All the electronics of a small rocket lander mount on one part in a case that measures 294 × 230 mm inside, with 21 mm corners. From the case's centre, M4 posts stand at (±118, ±102) and at (±36.5, −42 and 58), taking screws with 7 mm heads. A 2.5 kg battery, 65 × 151 mm, sits at (0, 8), under a strap with M4 screws at (0, 99) and (0, −83). PC/104 hole patterns centre on (−92, 48) and (92, −48). A power board at (−92, −55) has M3 holes at ±40 and ±30. A gyro block at (92, 60) takes two M4 screws from below, 22 mm apart in X. Valves pulse at 30 Hz, and the gyros mustn't pick up any ringing. Landings reach about 10 g. One is needed a year.

A flat plate of 3 mm 6061-T6 carries everything. It is 284 × 220 mm, which leaves 5 mm to the case all round for lowering it in.

The battery is the heavy item, about 250 N in a landing. It stands between the four inner posts, so its load goes almost straight down and the plate has short spans that don't ring easily. Those posts' screw heads leave 66 mm between them, and so they also stop the 65 mm battery from sliding sideways.

The boards' and strap's holes are tapped straight into the plate, M3 and M4, because nobody can reach a nut underneath once it is in the case. Three millimetres gives six threads of M3 and four of M4. The posts and the gyro block have 4.5 mm clearance holes.

Four windows under the boards and the battery save about 0.11 kg. Outline and windows are laser cut; all the holes are drilled and tapped in one set-up, so the patterns stay true to each other.

The model, in CadQuery:

```python
"""Chassis."""

import cadquery as cq

CLEAR_M4 = 4.5
CHASSIS_L = 284
CHASSIS_W = 220
CHASSIS_T = 3
CHASSIS_CORNER = 18
CORNER_POSTS, INNER_POSTS = (236, 204), (73, 100)  # the inner four carry the battery, and their screws' heads stop it sideways
CARD_WINDOW, POWER_WINDOW, BATTERY_WINDOW, CHASSIS_WINDOW_CORNER = (62, 66), (62, 42), (40, 76), 8
BATTERY_L = 151
BATTERY_Y = 8
STRAP_PLAY = 0.5
STRAP_FOOT = 22
STRAP_HOLE_IN = 7
PC104_HOLES = ((-40, -42.9), (40, -42.9), (-36.2, 42.9), (37.5, 42.9))
POWER_HOLES = ((-40, -30), (40, -30), (-40, 30), (40, 30))
STACK_AT, DRIVER_AT, POWER_AT, GYRO_BLOCK_AT = (-92, 48), (92, -48), (-92, -55), (92, 60)
GYRO_BLOCK_SCREWS = 22
STRAP_SPAN = BATTERY_L + 2 * STRAP_PLAY
STRAP_SCREW_Y = STRAP_SPAN / 2 + STRAP_FOOT - STRAP_HOLE_IN
CORNER_POSTS_AT, INNER_POSTS_AT = [[(i * x / 2, middle + j * y / 2) for i in (-1, 1) for j in (-1, 1)] for (x, y), middle in ((CORNER_POSTS, 0), (INNER_POSTS, BATTERY_Y))]
CHASSIS_POSTS_AT = CORNER_POSTS_AT + INNER_POSTS_AT
STANDOFFS_AT = [(at[0] + x, at[1] + y) for at, holes in ((STACK_AT, PC104_HOLES), (DRIVER_AT, PC104_HOLES), (POWER_AT, POWER_HOLES)) for x, y in holes]

chassis = (
    cq.Workplane("XY")
    .rect(CHASSIS_L, CHASSIS_W)
    .extrude(CHASSIS_T)
    .edges("|Z")
    .fillet(CHASSIS_CORNER)
)

for at, window in ((STACK_AT, CARD_WINDOW), (DRIVER_AT, CARD_WINDOW), (POWER_AT, POWER_WINDOW), ((0, BATTERY_Y), BATTERY_WINDOW)):
    chassis = chassis.cut(
        cq.Workplane("XY")
        .center(*at)
        .rect(*window)
        .extrude(CHASSIS_T)
        .edges("|Z")
        .fillet(CHASSIS_WINDOW_CORNER)
    )

chassis = (
    chassis.faces(">Z")
    .workplane(origin=(0, 0, 0))
    .pushPoints(CHASSIS_POSTS_AT)
    .hole(CLEAR_M4)
    .pushPoints([(GYRO_BLOCK_AT[0] + i * GYRO_BLOCK_SCREWS / 2, GYRO_BLOCK_AT[1]) for i in (-1, 1)])
    .hole(CLEAR_M4)
    .pushPoints(STANDOFFS_AT)
    .hole(3)  # tapped M3
    .pushPoints([(0, BATTERY_Y + j * STRAP_SCREW_Y) for j in (-1, 1)])
    .hole(4)  # tapped M4
)

result = chassis
```
